A horizontal rod on top of a rover swings about an upright axis and balances the two sides of the suspension. This part connects the rod to its two pivot bearings.

Datum: where the rod's axis crosses the pivot axis; z up.

1. Rod: 7.95 mm steel, passing right through, with an upright 3 mm hole at the datum.
2. Bearings: 8 x 22 x 7 mm. The lower one's inner ring starts at z -6.5 and goes down; the upper one's starts at z +6.8 and goes up. Only the inner rings, 12 mm across at the face, may be touched.
3. The rod may neither slide nor turn in the part.
4. Room between the bearings is 23 mm across.
5. Load: 112 N, level and square to the rod. Swing: ±6.5°.
6. Needed: 20 a year.

Both pins must share one axis or the bearings bind, so I make a single steel trunnion instead of two separate supports. It is turned from stainless 303, and both 7.95 mm pins are ground in one holding.

The body is 14 mm across, which leaves 3 mm beside the 8 mm cross bore for the rod. At each end a step of 12 mm diameter meets the bearing's inner ring only. The shoulders are 13 mm apart in a gap of 13.3, so the bearings are not squeezed. A relief, 7.4 mm across and 0.8 wide, lets the grinding wheel run out at each shoulder.

A 2.98 mm hole down the pivot axis takes a 3 mm dowel, which passes through the rod and stops it from sliding or turning.

Each pin carries 56 N, 3.5 mm from its shoulder. With the dowel hole taken off, that is 196 / 38.7 = 5 MPa, so the bearings set the size, not the load.

The part in build123d (millimetres):

```python
"""Rod support."""

from functools import cache
from build123d import *

DOWEL_HOLE = 2.98
BEARING_W = 7
INNER_RING_D = 12
SHAFT_D = 7.95
SHAFT_BORE = 8
LEAD_IN = 0.5
SUPPORT_H = 6.5
SUPPORT_D, SUPPORT_STEP, RELIEF_D, RELIEF_W = 14, 0.5, 7.4, 0.8   # the rod support's body, and the relief at its pins' shoulders
X = Vector(1, 0, 0)
Z = Vector(0, 0, 1)
CUT = Mode.SUBTRACT


def boss(d, start, way, length, mode=Mode.ADD):
    with Locations(Plane(start, z_dir=way)):
        Cylinder(d / 2, length, align=(Align.CENTER, Align.CENTER, Align.MIN), mode=mode)


def hole(d, start, way, length):
    boss(d, start, way, length, CUT)


def outline(plane, points, radius=0):
    with BuildSketch(plane) as sketch:
        Polygon(*points, align=None)
        if radius:
            fillet(sketch.vertices(), radius)
    return sketch.sketch


def turned(start, way, points, mode=Mode.ADD):
    """A body of revolution from (radius, height) points."""
    axes = Plane(start, z_dir=way)
    revolve(outline(Plane(start, x_dir=axes.x_dir, z_dir=-axes.y_dir), points), Axis(start, way), mode=mode)


@cache
def make_rod_support():
    # One steel trunnion with a pin in each bearing; the rod passes through it, and a dowel down its axis through both
    pin, end = SHAFT_D / 2, SUPPORT_H + BEARING_W
    half = [(0, end), (pin - LEAD_IN, end), (pin, end - LEAD_IN), (pin, SUPPORT_H + RELIEF_W), (RELIEF_D / 2, SUPPORT_H + RELIEF_W), (RELIEF_D / 2, SUPPORT_H),
            (INNER_RING_D / 2, SUPPORT_H), (INNER_RING_D / 2, SUPPORT_H - SUPPORT_STEP), (SUPPORT_D / 2, SUPPORT_H - SUPPORT_STEP)]
    with BuildPart() as support:
        turned((0, 0, 0), Z, half + [(r, -z) for r, z in reversed(half)])
        hole(SHAFT_BORE, (-SUPPORT_D, 0, 0), X, 2 * SUPPORT_D)
        hole(DOWEL_HOLE, (0, 0, -end), Z, 2 * end)
    return support.part


result = make_rod_support()
```
